- The last pipe of an IPA delivery cabinet, from the supply stop valve to the outlet in the roof.
- Datum: the crossing of the two pipe axes.
- Stop valve: weld end facing the datum, 80 mm to the right, on a level axis.
- Roof fitting: weld end facing down, 104.5 mm above, on an upright axis.
- Both ends are 19.05 mm outside with a 15.75 mm bore.
- The partition's face is 100 mm in front of both axes.
- Up to 30 L/min of filtered IPA at up to 7 bar, 15 to 30 °C. Nothing after this pipe filters the liquid again.
- 40 a year.

Nothing cleans the IPA after this pipe, so I want few joints and a smooth bore. An elbow fitting with two straight pieces would need two more welds. One bent tube has only the two end welds.

It is 316L, 19.05 × 1.6 mm, electropolished. Its 15.85 mm bore meets the 15.75 mm fittings with a step of 0.05 mm. Pressure hardly matters: 0.7 × 15.85 / (2 × 1.6) = 3.5 MPa in the wall.

The bend radius is 40 mm, about twice the diameter. That leaves straight ends of 40 and 64.5 mm, for the bender to grip and for the orbital welding head to clamp. The speed at 30 L/min is 2.5 m/s.

The part in OpenSCAD (millimetres):

```openscad
// Outlet bend. The origin is the crossing of the pipe axes; x runs right to the stop valve, y up to the roof fitting.

$fn = 192;

TOP = 2065;
SKIN = 1.5;
ROOF = TOP + SKIN;
PIPE = 19.05;
PIPE_R = 40;
PIPE_WALL = 1.6;
PIPE_BORE = PIPE - 2 * PIPE_WALL;
STUB = 22;
LEG = 80;
SUPPLY_Z = 1940;
eps = 0.01;

along_x = LEG;
along_y = ROOF - STUB - SUPPLY_Z;

// Solid rod along x and y with a rounded corner; over lengthens both ends.
module swept(d, radius, over = 0) {
    translate([radius - eps, 0, 0])
        rotate([0, 90, 0])
            cylinder(d = d, h = along_x - radius + eps + over);

    translate([radius, radius, 0])
        rotate([0, 0, 180])
            rotate_extrude(angle = 90)
                translate([radius, 0])
                    circle(d = d);

    translate([0, radius - eps, 0])
        rotate([-90, 0, 0])
            cylinder(d = d, h = along_y - radius + eps + over);
}

module bent(d, bore, radius) {
    difference() {
        swept(d, radius);
        swept(bore, radius, over = 1);
    }
}

bent(PIPE, PIPE_BORE, PIPE_R);
```
